A long hand lever starts and stops the planting gear of a field machine. The lever is a 12 mm rod that a spring presses toward the machine. This part must hold it in either of two positions.

- Datum is the lever's pivot. x runs along the lever in its first position, y is the way it swings, and h is the height above the mounting face.
- The rod's axis lies at h = 20. It is straight up to x = 450.
- The second position is 5 degrees further on.
- To change over, the operator pulls the rod 7 mm away from the face, swings it and lets go. A stop at the pivot ends the rod's slide at 7 mm. The hand pulls at the grip, at about x = 660.
- The mounting face has two M6 screw points, at x = 388, y = 10 and x = 395, y = 33.
- A careless pull must not carry the lever past either end.
- Outdoors; 300 a year.

I make it an angle of 3 mm S235, laser-cut flat, bent once on the brake and painted white against rust. One leg lies on the mounting face under the two screws, and the other stands across the lever at x = 416. That leaves about 20 mm between the nearer screw and the upright, enough for a spanner.

At that radius 5 degrees is 36.4 mm, which sets the distance between the two notches. Each is a half round of 13 mm. A 12.3 mm notch would be too tight in the second position: the rod crosses the 3 mm plate at 5 degrees there and needs 12 / cos 5° + 3 × tan 5° = 12.31 mm, and paint narrows the notch further. The rod sits 6.5 mm deep, and the 7 mm pull lifts it clear by at least 0.5 mm.

The land between the notches ends at the rod's axis. Above them a bar of the same plate closes the gate. It is 10 mm high, with its lower edge at h = 34. When the rod has slid out its 7 mm, its upper side is 1 mm below the bar.

An open gate, with a horn 12 mm higher than the land at each end, would not stop a careless pull. The rod's axis would then be only 5 mm below the tips of the horns. A 12 mm steel rod, held at the pivot and pulled at x = 660, bends 0.21 mm at the gate for each newton. So 24 N would bring its axis level with the tips, and 52 N would lift it right over them. The bar stops it. Even a 200 N pull at the grip presses the rod against the bar with at most 200 × (1 + 1.5 × 244 / 416) = 376 N. Across the 49.4 mm gap that makes 376 × 49.4 / 4 / (3 × 10² / 6) = 93 MPa, and S235 yields at 235 MPa.

The lever can't be laid into a closed gate. So the gate is threaded onto the rod from its pivot end before the lever goes in, and both come to the machine together. Each screw is then tightened with the lever in the notch farther from it. The outer corners have radii of 18 and 22 mm, because a hand passes there.

The model, in CadQuery:

```python
"""Clutch gate. Its x runs along the lever, from the lever's pivot; the lever springs into one of two notches."""

from math import atan2, cos, degrees, dist, radians, sin, tan
import cadquery as cq


def polar(r, angle, about=(0, 0)):
    return (about[0] + r * cos(radians(angle)), about[1] + r * sin(radians(angle)))


def heading(a, b):
    return degrees(atan2(b[1] - a[1], b[0] - a[0]))


LINK = 10
CLEAR = {3: 3.4, 4: 4.5, 5: 5.5, 6: 6.6, 8: 9, 10: 11, 12: 13}
PLANT_IN = (326, 612)
PLANT_Y = -40
PLANT_HALF = 80
COVER_SCREWS = [polar(r, a, PLANT_IN) for r, a in ((50, 33), (50, 5), (58, 130), (50, 185), (50, 290))]
CLUTCH = (70, 378)
CLUTCH_D = 12
CLUTCH_Y = -150
CLUTCH_ANGLE = 36.5
CLUTCH_SWING = 5
CLUTCH_GATE = 416
STAY_Y = PLANT_Y - PLANT_HALF - LINK

screws = [polar(dist(CLUTCH, s), heading(CLUTCH, s) - CLUTCH_ANGLE) for s in COVER_SCREWS[:2]]
lever, off = STAY_Y - CLUTCH_Y, CLUTCH_GATE * tan(radians(CLUTCH_SWING))
notch = CLUTCH_D + 1  # the rod crosses the second notch at a slant, and paint narrows both
bar, top = lever + 14, lever + 24  # lower and upper edge of the bar that keeps a careless pull from lifting the rod out

# bent sheet, 3 thick, with an inside radius of 3
sheet = (
    cq.Workplane("XZ", origin=(0, off + 32, 0))
    .moveTo(CLUTCH_GATE - 38, 0)
    .lineTo(CLUTCH_GATE - 4.5, 0)
    .radiusArc((CLUTCH_GATE + 1.5, 6), -6)
    .lineTo(CLUTCH_GATE + 1.5, top)
    .lineTo(CLUTCH_GATE - 1.5, top)
    .lineTo(CLUTCH_GATE - 1.5, 6)
    .radiusArc((CLUTCH_GATE - 4.5, 3), 3)
    .lineTo(CLUTCH_GATE - 38, 3)
    .close()
    .extrude(off + 32 + 26)
)

# upper corners
sheet = sheet.edges("|X").edges(">Z").edges(">Y").fillet(22)
sheet = sheet.edges("|X").edges(">Z").edges("<Y").fillet(18)

screw_holes = cq.Workplane("XY").pushPoints(screws).circle(CLEAR[6] / 2).extrude(10, both=True)

gate = (
    cq.Workplane("YZ", origin=(CLUTCH_GATE - 2, 0, 0))
    .pushPoints([(0, lever), (off, lever)])
    .circle(notch / 2)
    .extrude(4)
)
slot = (
    cq.Workplane("YZ", origin=(CLUTCH_GATE - 2, 0, 0))
    .center(off / 2, (lever + bar) / 2)
    .rect(off + notch, bar - lever)
    .extrude(4)
)

result = sheet.cut(screw_holes).cut(gate).cut(slot)
```
